Front half of a hollow bow handle on a crank disc; the fist closes round its crossbar. 1,000 a year.

- Datum: crank pin's axis; z = 0 at the disc's face, z outward; x toward the crank's axis at x = 89. The halves meet at y = 0; this one is at -y.
- The crossbar's middle lies over the crank's axis, with at least 60 free between grip and disc.
- Rubber sleeve on the crossbar: bore 26.2, length 109.2, outside 33. It must not slide along.
- Latch insert on the pin: flange 41.2 across at z = 10 to 12.2; its stem is centred at 21.5 across near z = 39.
- Latch button: 22 x 7 with round ends, at z = 14, facing -y.
- Steel plate, z = 1.7 to 6.5: a bar 20 wide, 41 long across the joint, with a 13 wide arm toward +x. It stops the handle from turning: a slot in the arm takes the disc's peg, 4 across at x = 18.
- 67 N in any direction along the sleeve, and the drive's torque about the crank's axis: 7 N m, at peak 12. Rear half: PC-ABS, joined for good.

A bent tube with a wide collar can't be moulded whole, so it is split along its plane and welded. This half is PC-ABS like the other, tough enough for knocks, and painted.

The tube is 32 mm across with 2.4 mm walls. It rises from the collar, turns through an elbow and crosses at z = 85, which leaves about 68 mm for the knuckles. A second elbow leads back to a closed end at z = 38.

Between the elbows the crossbar is 27 mm across, so the sleeve is stretched 3% onto it. The steps at both elbows keep it from sliding. A 67 N pull away from the disc at the far end of the grip gives 67 x 110 = 7.4 N m in the crossbar, or 7 MPa. The drive's peak torque, held by the fist, bends it harder: 12 N m, or 11 MPa, against a yield of about 50 for PC-ABS.

Along the bow's seam a lip 1.2 mm thick and 1 mm high enters the rear half, locating it and widening the weld. The collar, 46 mm across, has a pocket for the steel plate, a groove for the insert's flange and a window for the button. A ring inside the neck beyond it centres the insert's stem.

CAD program (FreeCAD, mm):

```python
"""Forearm front."""

import math
import FreeCAD as App
import Part
from FreeCAD import Vector

PLATE_T = 4.76
HANDLE_GROOVE = 14
COLLAR_R = 23
COLLAR_BORE_R = 20.6
COLLAR_GAP = 1.5
COLLAR_END = 22
GRIP_R = 16
GRIP_START = 30
CORE_R = 13
CORE_BORE_R = 10.6
THUMB_W = 22
THUMB_T = 7
COLLAR_CHAMFER = 1
INSERT_FLANGE_Z = 10
INSERT_FLANGE_T = 2.2
INSERT_L = 46
BOW_RISE, BOW_SPAN, BOW_BEND, BOW_END, BOW_WALL = 85, 178, 34, 38, 2.4
DRIVE_PLATE_Z, DRIVE_PLATE_R, DRIVE_PLATE_W, FORK_W = 1.7, 20.4, 20, 13  # a steel plate takes the peg, and turns both halves of the forearm handle


def lean(height, degrees):
    return height * math.tan(math.radians(degrees))


def polygon(points):
    return Part.Face(Part.makePolygon(points + points[:1]))


def section(*points):
    """Half section (radius, height) of a round piece."""
    return polygon([Vector(r, 0, z) for r, z in points])


def spin(face):
    return face.revolve(Vector(0, 0, 0), Vector(0, 0, 1), 360)


def tangent_arc(start, end, tangent):
    """An arc from start to end that leaves start along tangent."""
    chord = end - start
    along = Vector(chord).normalize()
    toward_middle = Vector(tangent).normalize() + along
    middle = start + toward_middle * (chord.Length / 2 / toward_middle.dot(along))
    return Part.Arc(start, middle, end).toShape()


def button_hole(grow, depth, draft):
    """The thumb button's slot, from the seam plane outward, widening by draft."""
    r = THUMB_T / 2 + grow
    wide = r + lean(depth, draft)
    x, z = (THUMB_W - THUMB_T) / 2, HANDLE_GROOVE
    hole = polygon([Vector(-x, 0, z - r), Vector(-x, 0, z + r), Vector(-x, -depth, z + wide), Vector(-x, -depth, z - wide)]).extrude(Vector(2 * x, 0, 0))
    for side in (1, -1):
        end = polygon([Vector(side * x, 0, z), Vector(side * x, 0, z + r), Vector(side * x, -depth, z + wide), Vector(side * x, -depth, z)])
        hole = hole.fuse(end.revolve(Vector(side * x, 0, z), Vector(0, side, 0), 180))
    return hole.removeSplitter()


def collar_section(neck_r):
    """The collar's outside: a band, a round shoulder and a hollow run-out into the neck."""
    points = [(neck_r, GRIP_START), (0, GRIP_START), (0, COLLAR_GAP), (COLLAR_R - COLLAR_CHAMFER, COLLAR_GAP), (COLLAR_R, COLLAR_GAP + COLLAR_CHAMFER), (COLLAR_R - 0.25, COLLAR_END - 1)]
    points = [Vector(r, 0, z) for r, z in points]
    shoulder = Vector(COLLAR_R - 3, 0, COLLAR_END + 3)
    edges = Part.makePolygon(points).Edges
    edges.append(tangent_arc(points[-1], shoulder, Vector(-0.02, 0, 1)))
    edges.append(tangent_arc(points[0], shoulder, Vector(0.15, 0, -1)))
    return Part.Face(Part.Wire(edges))


def bow_form(wall):
    """The forearm handle beyond its collar: neck, two elbows and the grip's waist."""
    r, turn = GRIP_R - wall, BOW_RISE - BOW_BEND
    arc, run, slope = (82, 3, 50) if wall else (90, 0.4, 82)  # the elbows end in cones, for the mould
    root = GRIP_START - 6 * bool(wall)
    bow = Part.makeCylinder(r, turn - root, Vector(0, 0, root))
    pieces = []
    for x, centre, way in ((0, BOW_BEND, 1), (BOW_SPAN, BOW_SPAN - BOW_BEND, -1)):
        circle = Part.Face(Part.Wire(Part.makeCircle(r, Vector(x, 0, turn))))
        pieces.append(circle.revolve(Vector(centre, 0, turn), Vector(0, way, 0), arc))
        cone = Part.makeCone(r, r - lean(run, slope), run)
        cone.Placement = App.Placement(Vector(centre, 0, turn), App.Rotation(Vector(0, 1, 0), way * arc)) * App.Placement(Vector(x - centre, 0, 0), App.Rotation())
        pieces.append(cone)
    length = BOW_SPAN - 2 * BOW_BEND + 12 * bool(wall)
    pieces.append(Part.makeCylinder(CORE_R + 0.5 - wall, length, Vector((BOW_SPAN - length) / 2, 0, BOW_RISE), Vector(1, 0, 0)))
    end = spin(section((0, turn), (r, turn), (r, BOW_END + wall + 3), (r - 2, BOW_END + wall + 1), (0, BOW_END + wall)))
    pieces.append(end.translated(Vector(BOW_SPAN, 0, 0)))
    return bow.multiFuse(pieces).removeSplitter()


def bow_room():
    seat = INSERT_FLANGE_Z + INSERT_FLANGE_T + 0.1
    room = spin(section((0, COLLAR_GAP), (7.8, COLLAR_GAP), (7.8, 5.6), (COLLAR_BORE_R - 1, 6.3), (COLLAR_BORE_R - 1, INSERT_FLANGE_Z - 0.1), (COLLAR_BORE_R + 0.05, INSERT_FLANGE_Z - 0.1), (COLLAR_BORE_R + 0.05, seat), (COLLAR_BORE_R - 0.8, seat), (COLLAR_BORE_R - 0.8, COLLAR_END - 1), (GRIP_R - BOW_WALL, GRIP_START - 3.5), (0, GRIP_START - 3.5)))
    return bow_form(BOW_WALL).fuse(room).removeSplitter()


def drive_plate_seat(grow):
    """A bar across the seam, with an arm toward the peg."""
    height = DRIVE_PLATE_Z + PLATE_T + 0.1 - COLLAR_GAP
    reach = 2 * DRIVE_PLATE_R
    wide = DRIVE_PLATE_W / 2 + grow
    narrow = wide - lean(reach, 1)
    outline = [(wide, 0), (narrow, reach), (-narrow, reach), (-wide, 0), (-narrow, -reach), (narrow, -reach)]
    bar = polygon([Vector(x, y, COLLAR_GAP) for x, y in outline]).extrude(Vector(0, 0, height))
    arm = Part.makeBox(reach, FORK_W + 2 * grow, height, Vector(0, -FORK_W / 2 - grow, COLLAR_GAP))
    disc = Part.makeCylinder(DRIVE_PLATE_R + grow, height, Vector(0, 0, COLLAR_GAP))
    return bar.fuse(arm).removeSplitter().common(disc)


def bow_shell():
    bow = spin(collar_section(GRIP_R))
    bow = bow.fuse(bow_form(0)).removeSplitter()
    bow = bow.cut(bow_room())
    bow = bow.cut(spin(section((7.8, COLLAR_GAP), (COLLAR_R + 1, COLLAR_GAP), (COLLAR_R + 1, COLLAR_GAP + 0.8))))
    bow = bow.fuse(spin(section((CORE_BORE_R + 0.15, 38.2), (GRIP_R - 1, 38), (GRIP_R - 1, 40), (CORE_BORE_R + 0.15, 39.8)))).removeSplitter()  # carries the insert's fins
    bow = bow.cut(spin(section((GRIP_R - 0.4, GRIP_START + 0.6), (GRIP_R + 0.1, GRIP_START + 0.1), (GRIP_R + 0.1, GRIP_START + 1.1))))  # shallow groove that sets the collar off from the tube
    return bow.cut(drive_plate_seat(0.1)).removeSplitter()


def bow_lip():
    """The step along the seam: the inner half of the wall, which the front half carries into the back."""
    seam = section((-50, 0), (BOW_SPAN + 50, 0), (BOW_SPAN + 50, 150), (-50, 150))
    inside = bow_form(BOW_WALL).common(seam).Faces[0]
    lip = inside.makeOffset2D(BOW_WALL / 2).extrude(Vector(0, 1, 0))
    lip = lip.cut(inside.extrude(Vector(0, 1, 0)))
    collar_end = INSERT_L + 2
    return lip.cut(Part.makeBox(4 * GRIP_R, 3, 2 * collar_end, Vector(-2 * GRIP_R, -1, -collar_end)))


half = bow_shell().common(Part.makeBox(300, 50, 200, Vector(-50, -50, -50)))
half = half.fuse(bow_lip()).removeSplitter()
half = half.cut(button_hole(0.25, 30, 0.6)).removeSplitter()

result = half
Part.show(result)
```
